Behind each 600 V breaker in a plug-in feeder bucket we want an insulating sheet, so that the earthed steel supports are screened from the breaker and its live leads.

The breaker is 104.8 mm wide and 152.4 mm high. Its line leads enter at the upper end. It is clamped against two steel supports, each 80 mm wide and 27 mm high, by four M4 screws on 34.9 x 114.3 mm, centred on the breaker. The sheet lies in that joint, so it must be thin, flat and able to bear the clamping.

We sell the bucket without breakers. Until the customer fits one, the sheet has to stay up on the four screws, with nothing pressing on it.

It sits indoors in warm, still air near the breaker. Two go in each bucket, which makes 4,000 a year.

An insulator that is squeezed between a breaker and steel has to be tough as well as thin. I use vulcanised fibre, 0.8 mm thick and die cut, since the part is flat and has only an outline and four holes.

The sheet measures 100 x 156 mm. It is 4.8 mm narrower than the breaker, so its side edges stay covered. It is centred 6.5 mm above the breaker's middle. That brings its top edge 8.3 mm above the breaker, where the live leads enter, and lengthens the path round the edge to the upper support. At the bottom it ends 4.7 mm inside the breaker's outline, still just below the lower support.

The holes are 3.9 mm for M4 screws. This slight interference makes the fibre catch on the threads, which holds the sheet in an empty bay without clips or glue. Once a breaker is fitted, the joint clamps it.

The part in OpenSCAD (millimetres):

```openscad
// Rear barrier. Origin: the middle of the breaker's seat.

$fn = 96;

knife_r = 0.5;
pole_pitch = 34.9;
screw_rows = 114.3;
rear_barrier = [100, 156];
rear_barrier_rise = 6.5;
rear_barrier_t = 0.8;
rear_barrier_hole = 3.9;  // catches on the long screws' threads

module rounded_rectangle(size, r) {
    offset(r)
        square([size[0] - 2 * r, size[1] - 2 * r], center = true);
}

linear_extrude(rear_barrier_t)
    difference() {
        translate([0, rear_barrier_rise])
            rounded_rectangle(rear_barrier, knife_r);
        for (x = [-1, 1] * pole_pitch / 2, y = [-1, 1] * screw_rows / 2)
            translate([x, y])
                circle(d = rear_barrier_hole);
    }
```
